If the controller of a welding robot fails, something in the base must stop the turning turret. A lug under the turret swings round and strikes a cushioned post; this part is the post's core.

Requirements, with heights from the top of the base's cast boss:
- It stands 150 mm from the turning axis, in a reamed hole 16 mm in diameter and 42 mm deep.
- It carries a bought polyurethane sleeve, 30 mm outside, 16 mm bore, 20 mm long, and keeps it from climbing off.
- The lug reaches from 4 mm up to the turret's ceiling, which is at 26 mm. It meets the sleeve from 4 mm up to its top, and can strike what stands above the sleeve.
- The drive can push with 1,200 N m; a runaway arm strikes harder.
- In a severe blow this part must bend before the iron base or aluminium turret breaks.
- Yearly need: 300.

The drive's 1,200 N m at 150 mm is 8 kN, acting through the sleeve about 12 mm above the boss. On a 16 mm pin that bends with 96 N m, or roughly 240 MPa. Once the sleeve is squashed by 4 mm, the lug bears on the pin's head, about 21.5 mm up; all 8 kN there would bend with 172 N m, or roughly 430 MPa. Quenched and tempered 42CrMo4 yields at about 750 MPa in this size, so it carries even this 1.7 times over, and being tough it bends rather than snaps when a runaway arm hits it.

I turn it from bar in one chucking and blacken it. The shank is 15.94 mm, which leaves 0.03 mm all round for retaining compound; a press fit would put lasting tension into the cast boss. It reaches 40 mm down, 2 mm short of the hole's floor, and its end is tapered to start easily.

A 22 mm head, 3 mm thick, sits on top of the sleeve and holds it down. It ends at 23 mm, so 3 mm remain under the turret's ceiling.

CAD program (CadQuery, mm):

```python
"""J1 stop pin."""

import cadquery as cq

LEAD_IN = 0.5
BOND_PLAY = 0.03  # all round the pin, which slides in and is set with retaining compound
J1_STOP_D, J1_STOP_DEPTH = 16, 42  # a tough pin in a sleeve, set with retaining compound and met at 171.5 degrees each way; it bends before a casting breaks
BUMPER_LENGTH = 20
STOP_PIN_HEAD = (22, 3)

C = LEAD_IN
STOP_PIN_PROFILE = [
    (J1_STOP_D - 4 * C, 2 - J1_STOP_DEPTH),
    (J1_STOP_D - 2 * BOND_PLAY, 4 - J1_STOP_DEPTH),
    (J1_STOP_D - 2 * BOND_PLAY, BUMPER_LENGTH),
    (STOP_PIN_HEAD[0], BUMPER_LENGTH),
    (STOP_PIN_HEAD[0], BUMPER_LENGTH + STOP_PIN_HEAD[1]),
]


def turned(profile):
    """Revolves a profile of (diameter, height) about the Z axis."""
    points = [(d / 2, z) for d, z in profile]
    return cq.Workplane("XZ").polyline(points).close().revolve(360, (0, 0), (0, 1))


def hollow(profile, bore):
    """Closes an outer profile along a bore."""
    return [(bore, profile[0][1]), *profile, (bore, profile[-1][1])]


pin = turned(hollow(STOP_PIN_PROFILE, 0))

result = pin
```
